An ultrasonic module has to face forward on the turning head of a classroom robot. Its two cans are 16 mm across, 12 long and 26 apart, with their centres 12.5 above the top of a flat foot; its board is 45 x 20. The foot, 3.5 thick, has slots 5.9 x 3.9 at 16.75 each side of the middle, and an M3 screw rises between them to 10.5 above its top. The load is the module's 8.5 g and the odd push from a finger. Needed: 2,000 a year, without moulds, assembled by pupils.

The cans themselves are the best hold on the module, so it needs no screws: they push through two 16.3 mm holes in an upright plate and a drop of glue keeps them there. Laser-cut acrylic of 3.5 mm fits the foot's slots and leaves most of the 12 mm cans free.

The plate is 48 x 24 mm, which leaves about 3 mm of acrylic outside and above the holes. Two tabs, 5.5 mm wide and as deep as the foot is thick, stop it turning.

The screw rises in a 3.2 mm slot to a nut trapped in a cross pocket, so there is no thread in the acrylic. The slot is 12.5 mm deep, 2 mm more than the screw needs. It lies midway between the cans, where 2.7 mm still remains between the nut's pocket and each hole.

CAD program (CadQuery, mm):

```python
"""Sensor plate. Lies flat: y runs up from the foot."""

import cadquery as cq

SIDES = (1, -1)  # left, right
NUT = {2.5: (5, 2), 3: (5.5, 2.4)}
M3_HOLE = 3.2
SHEET = 3.5  # every acrylic piece
SLOT_PLAY = 0.3
T_SLOT_DEPTH = 12.5
T_SLOT_NUT = 5.7
PLATE_W = 48
PLATE_H = 24
PLATE_TAB_X = 16.75
PLATE_TAB = 5.5
SONAR_Z = 16
EYE_D = 16
EYE_X = 13


def pair(x, y):
    return [(side * x, y) for side in SIDES]


def t_slot(x, nut_height):
    """The way up from y = 0 for an M3 screw and its trapped nut."""
    return (
        cq.Workplane("XY")
        .moveTo(x, 0)
        .rect(M3_HOLE, 2 * T_SLOT_DEPTH)
        .extrude(SHEET)
        .moveTo(x, T_SLOT_NUT + (nut_height + SLOT_PLAY) / 2)
        .rect(NUT[3][0] + SLOT_PLAY, nut_height + SLOT_PLAY)
        .extrude(SHEET)
    )


plate = (
    cq.Workplane("XY")
    .rect(PLATE_W, PLATE_H, centered=(True, False))
    .extrude(SHEET)
    .pushPoints(pair(PLATE_TAB_X, 0))
    .rect(PLATE_TAB, 2 * SHEET)
    .extrude(SHEET)
    .pushPoints(pair(EYE_X, SONAR_Z - SHEET))  # for the HC-SR04's cans, pushed in with a drop of glue
    .circle((EYE_D + SLOT_PLAY) / 2)
    .cutBlind(SHEET)
    .cut(t_slot(0, NUT[3][1]))
)

result = plate
```
